One of two side walls of the trough that forms a mobile robot's backbone. Positions are from the robot's centre on the floor: x to the rear, z up.

- Joins a floor plate (x = -366 to 344, z = 28 to 32) to a deck whose underside is at z = 220. The deck is 5 mm thick and has slots of 30.3 x 5.3 mm at x = -250, 20 and 262.
- A wheel bogie's hanger stands against its outer face between x = -190 and -95. Its 20 mm pivot bore, at x = -115, z = 46, is reamed in line after welding, and the tool must run out. The pivot carries up to 1.3 kN, shared with a second hanger.
- A battery latch is held by an M4 screw at x = 328, z = 80.
- Above z = 183, the strips behind the scanner slot begin at x = ±338.
- Fitters must reach equipment inside the trough, and air must pass.
- 600 a year, for left and right.

The wall has to be a deep beam, locate the deck and still let hands in. I cut it from 4 mm S235 by laser. It stays flat, so one blank serves both sides.

It is 710 mm long and 192 mm deep over the middle. Beyond x = ±310 it steps down to z = 178, which passes under the strips at z = 183.

Three 30 mm tabs enter the deck's slots and set the wall's place lengthwise for welding. They end 0.5 mm below the deck's upper face, so nothing stands proud there.

Four windows of 84 x 110 mm give access and air, with 16 mm corner radii to keep stress down. None lies between x = -238 and -76, so the hanger has whole plate behind it. A 23 mm hole at the pivot lets the 20 mm reamer run out. The latch's M4 thread is tapped straight into the plate.

CAD program (FreeCAD, mm):

```python
"""Keel wall, drawn lying flat: x is the robot's x, y is its height above the floor (the brief's z), and z runs through the plate's thickness."""

import FreeCAD as App
import Part
from FreeCAD import Vector

GROUND = 28
WALL = 3
SLOT_HIGH = 217
PLATE = 4
DECK_T = 5
DECK_Z = SLOT_HIGH + WALL
DECK_TOP = DECK_Z + DECK_T
KEEL_FRONT = -366
KEEL_REAR = 344
KEEL_TOP_X = 310
KEEL_NOSE_Z = 178
KEEL_TABS = (-250, 20, 262)
TAB_L = 30
KEEL_WINDOW, KEEL_WINDOW_Z, KEEL_WINDOW_XS = (84, 110), 110, (-280, -34, 68, 170)
PIVOT_X = -115
PIVOT_Z = 46
PIVOT_D = 20
LATCH_Z = 80
LATCH_SCREW_X = 328


def block(x0, x1, y0, y1, z0, z1):
    return Part.makeBox(x1 - x0, y1 - y0, z1 - z0, Vector(x0, y0, z0))


def hole(diameter, x, y, depth):
    return Part.makeCylinder(diameter / 2, depth, Vector(x, y, 0))


def outline(points):
    """A closed face through (x, y) or (x, y, corner radius)."""
    corners = [Vector(p[0], p[1], 0) for p in points]
    bends = []
    for i, point in enumerate(points):
        corner = corners[i]
        radius = point[2] if len(point) == 3 else 0
        back = (corners[i - 1] - corner).normalize()
        ahead = (corners[(i + 1) % len(corners)] - corner).normalize()
        middle = corner + (back + ahead) * (radius * (1 - 0.5 ** 0.5))
        bends.append((radius, corner + back * radius, middle, corner + ahead * radius))
    edges = []
    for i, (radius, start, middle, end) in enumerate(bends):
        edges.append(Part.LineSegment(bends[i - 1][3], start).toShape())
        if radius:
            edges.append(Part.Arc(start, middle, end).toShape())
    return Part.Face(Part.Wire(edges))


def rounded(width, height, radius, x=0, y=0):
    x0, x1 = x - width / 2, x + width / 2
    y0, y1 = y - height / 2, y + height / 2
    return outline([(x0, y0, radius), (x1, y0, radius), (x1, y1, radius), (x0, y1, radius)])


wall = outline([(KEEL_REAR, GROUND), (KEEL_REAR, KEEL_NOSE_Z, 6), (KEEL_TOP_X, KEEL_NOSE_Z, 4), (KEEL_TOP_X, DECK_Z),
                (-KEEL_TOP_X, DECK_Z), (-KEEL_TOP_X, KEEL_NOSE_Z, 4), (KEEL_FRONT, KEEL_NOSE_Z, 6), (KEEL_FRONT, GROUND)]).extrude(Vector(0, 0, PLATE))
tabs = [block(x - TAB_L / 2, x + TAB_L / 2, DECK_Z, DECK_TOP - 0.5, 0, PLATE) for x in KEEL_TABS]
wall = wall.multiFuse(tabs).removeSplitter()
for x in KEEL_WINDOW_XS:  # windows for hands and air
    wall = wall.cut(rounded(*KEEL_WINDOW, 16, x, KEEL_WINDOW_Z).extrude(Vector(0, 0, PLATE)))
wall = wall.cut(hole(4, LATCH_SCREW_X, LATCH_Z, PLATE))
wall = wall.cut(hole(PIVOT_D + 3, PIVOT_X, PIVOT_Z, PLATE))  # drill and reamer run out here

result = wall
Part.show(result)
```
